The rotor of a servo motor needs iron between its shaft and its magnets, as three equal pieces in line, 30,000 a year. Each piece carries one row of ten bonded magnets, 25 mm long, 5.6 mm wide and 2.2 mm thick, with flat undersides and crowns on a 12.4 mm radius. The shaft seat is 14.02 mm. The magnets turn with the iron, so its flux hardly changes. Peak torque is 4 N m over the three pieces, at up to 8,000 rpm.

Since the flux is nearly steady, eddy currents are small and the iron need not be laminated. That allows pressed and sintered powder, which gives the ten flats without cutting. The section is the same from end to end, so it leaves the die straight.

The flats lie 10.2 mm from the axis, which puts the magnet crowns at 12.4 mm. Each is 5.7 mm wide, 0.1 mm more than its magnet. Low ribs between them, about 0.3 mm high, space the magnets while the adhesive sets.

At 25 mm the core matches one magnet row. Its thinnest wall is 3.2 mm, so it is already eight walls tall, and a 75 mm core would not press to an even density. The 14 mm bore is ground for 0.02 mm of interference. That grips far beyond the 1.3 N m which each core passes on, so there is no key.

The model, in CadQuery:

```python
"""Rotor core. Ten flats between ribs that space the magnets."""

import cadquery as cq

STACK_L = 25
STATOR_BORE = 26
POLES, AIR_GAP, BAND_T, MAGNET_T, MAGNET_W = 10, 0.4, 0.2, 2.2, 5.6
ROTOR_D = STATOR_BORE - 2 * AIR_GAP
MAGNET_R = ROTOR_D / 2 - BAND_T
MAGNET_X = MAGNET_R - MAGNET_T
ROTOR_RIB_R = 10.9
CORE_SEAT_D = 14
bore = CORE_SEAT_D

core = (
    cq.Workplane("XY")
    .circle(ROTOR_RIB_R)
    .circle(bore / 2)
    .extrude(STACK_L)
)
magnets = (
    cq.Workplane("XY")
    .polarArray(MAGNET_X + MAGNET_T / 2, 0, 360, POLES)
    .rect(MAGNET_T, MAGNET_W + 0.1)
    .extrude(STACK_L)
)

result = core.cut(magnets)
```
